At a robot's elbow, six M10 screws clamp a cast aluminium arm to the output of a reducer, and this part lies between their heads and the casting. The screws stand on a 72 mm circle about the joint's axis, in two opposite groups of three, 30° apart within a group; each head is 16 mm across and pulls with about 40 kN. The milled seat is 100 mm in diameter, and an M6 grease plug with a 10 mm head in its centre must stay within reach. The joint also passes 410 N m of torque and about 800 N m of tilting moment. Yearly need: 600.

Straight on the casting, each head would press on the area between 16 and 11 mm, 106 mm²: 40,000 / 106 = 377 MPa, far more than cast aluminium bears. The part has to spread that force.

I use a ring of C45, 98 mm outside, 44 mm inside and 8 mm thick. Under each group of three screws it brings roughly 1,500 mm² to bear, so the pressure falls to about 120,000 / 1,500 = 80 MPa. One ring also can't turn with a screw, as six washers could, and neighbouring heads leave only 2.6 mm between them.

The 44 mm hole leaves the grease plug free. The outside fits the seat with 1 mm all round.

All edges are plain cuts through flat plate, so the ring is laser cut with its 11 mm holes, tumbled and zinc plated.

The part in build123d (millimetres):

```python
"""Elbow ring."""

import math
from collections import namedtuple
from build123d import *

ELBOW_RING = (98, 44)
RING_T = 8
CONDUIT_THREAD = 36
Reducer = namedtuple("Reducer", "flange case output spigot flange_h case_h output_h pcd bolts bolt out_pcd out_bolt motor_z seal ratio cranks face_ring")
ELBOW_REDUCER = Reducer(145, 124, 105, 10, 15, 55, 60, 135, 16, 6, 72, 10, -32, (28, 40), 57, (2, 58, 27), 92)
OUTPUT_BOLTS = (-30, 0, 30)  # RV output face: a group of three bolts between each two crank pockets
BUFFER = dict(thread=14, length=70, stroke=12, rod=5, button=11, nut=(17, 5))
THREAD_PITCH = {3: 0.5, 4: 0.7, 5: 0.8, 6: 1, 8: 1.25, 10: 1.5, 12: 1.75, 16: 2, BUFFER["thread"]: 1.5, CONDUIT_THREAD: 1.5}
TAP_DRILL = {3: 2.5, 4: 3.3, 5: 4.2, 6: 5, 8: 6.8, 10: 8.5, 12: 10.2, 16: 14, BUFFER["thread"]: 12.5, CONDUIT_THREAD: 34.5}
CLEAR = {3: 3.4, 4: 4.5, 5: 5.5, 6: 6.6, 8: 9, 10: 11, 12: 13.5, 16: 17.5}
COUNTERBORE = {4: 8, 5: 10, 6: 11, 8: 15, 16: 26}
REAMING = 0.2
CUT = Mode.SUBTRACT
STANDING = (Align.CENTER, Align.CENTER, Align.MIN)
HANGING = (Align.CENTER, Align.CENTER, Align.MAX)


def polar(r, degrees, centre=(0, 0)):
    return centre[0] + r * math.cos(math.radians(degrees)), centre[1] + r * math.sin(math.radians(degrees))


def up(z, spots):
    return [Pos(x, y, z) for x, y in spots]


Holes = namedtuple("Holes", "kind size places depth sink", defaults=[0])


def output_spots(reducer):
    groups = reducer.cranks[0]
    return [polar(reducer.out_pcd / 2, 360 * k / groups + angle) for k in range(groups) for angle in OUTPUT_BOLTS]


def disc(d, z0, z1, spots=((0, 0),), mode=Mode.ADD):
    with Locations(up(z0, spots)):
        Cylinder(d / 2, z1 - z0, align=STANDING, mode=mode)


def cut_holes(rows):
    for kind, size, places, depth, sink in rows:
        with Locations(places):
            Cylinder((CLEAR[size] if kind in ("clear", "counterbore", "countersink") else size) / 2, depth, align=HANGING, mode=CUT)
            if kind == "tap":
                Cylinder(TAP_DRILL[size] / 2, sink or depth + 2.5 * THREAD_PITCH[size], align=HANGING, mode=CUT)
            elif kind == "ream" and sink:
                Cylinder((size - REAMING) / 2, sink, align=HANGING, mode=CUT)
            elif kind == "counterbore":
                Cylinder(COUNTERBORE[size] / 2, sink, align=HANGING, mode=CUT)
            elif kind == "countersink":
                Cone(0.62 * size - 0.5, 1.12 * size, 0.5 * size + 0.5, align=HANGING, mode=CUT)
            elif kind == "break":
                Cone(size / 2 - depth, size / 2 + 3 * depth, 4 * depth, mode=CUT)


def clamp_ring_holes(reducer):
    return [Holes("clear", reducer.out_bolt, up(RING_T, output_spots(reducer)), RING_T)]


def tube(d, bore_d, h):
    with BuildPart() as piece:
        disc(d, 0, h)
        disc(bore_d, 0, h, mode=CUT)
    return piece.part


size = ELBOW_RING
reducer = ELBOW_REDUCER

with BuildPart() as clamp:
    add(tube(*size, RING_T))
    cut_holes(clamp_ring_holes(reducer))

result = clamp.part
```
